Between two shaft seals in an underwater thruster we want a spacer that also stores oil for them. There are three thrusters, so 600 a year.

The seals and the spacer share a straight bore of 8 mm in a clear plastic body. From the bore's floor: first seal 0 to 3 mm, spacer 3 to 12 mm, second seal 12 to 15 mm. A 4 mm steel shaft turns through the middle at up to 3,200 rpm and must not touch the spacer.

Store at least 0.1 ml of silicone oil, with some air left for its swelling, and let it creep to the shaft. At depth the outer seal leans on the spacer with 0.76 MPa over the ring between shaft and bore, about 29 N. The user slides the spacer out by hand when changing seals. Some salt water may get past a worn seal.

Free-cutting brass C360 suits a small turned part with thin walls, and it does not rust if a seal weeps. Salt water does slowly draw the zinc out of it, so a spacer with pink or porous patches is replaced when the seals are changed.

The length is given, 9 mm. Two lands 7.95 mm across and 1.5 mm wide guide it in the 8 mm bore and give each seal a flat back; the fit is loose enough to slide out.

Between them the outside drops to a 5.8 mm waist. With the body's bore that makes a ring-shaped store of π/4 x (8² - 5.8²) x 6 = 143 mm³. A fill of 0.11 ml takes about four fifths of it and leaves the rest as air.

A single 0.8 mm pinhole through the waist feeds the shaft slowly. The bore is 4.2 mm, which clears the shaft by 0.1 mm all round.

The waist's wall is then 0.8 mm, or 12.6 mm² in section, and 29 N gives only 2.3 MPa. One end has a small chamfer.

The model, in FreeCAD:

```python
"""Cartridge insert. Lies between the two seals. Its waist is filled with silicone oil through the pinhole, which then feeds it to the shaft.
z = 0 is its inner end, 3 mm from the floor of the body's bore; z runs toward the bore's mouth."""

import FreeCAD as App
import Part
from FreeCAD import Vector

insert_d = 7.95
insert_l = 9
insert_waist = 5.8
insert_land = 1.5
insert_bore = 4.2
pinhole = 0.8


def lathe_section(points):
    """Half section about z from (diameter, z) corners."""
    flat = [Vector(p[0] / 2, 0, p[1]) for p in points]
    return Part.Face(Part.makePolygon(flat + flat[:1]))


def drill(at, along, d, depth):
    """A round bar, or the room of a hole, from a point along a direction."""
    return Part.makeCylinder(d / 2, depth, Vector(*at), Vector(*along))


d = insert_d
section = lathe_section([(insert_bore, 0), (d, 0), (d, insert_land), (insert_waist, insert_land), (insert_waist, insert_l - insert_land), (d, insert_l - insert_land),
                         (d, insert_l - 0.3), (d - 0.6, insert_l), (insert_bore, insert_l)])
cartridge = section.revolve(Vector(0, 0, 0), Vector(0, 0, 1), 360)
cartridge = cartridge.cut(drill((0, 0, insert_l / 2), (0, -1, 0), pinhole, d))

result = cartridge
Part.show(result)
```
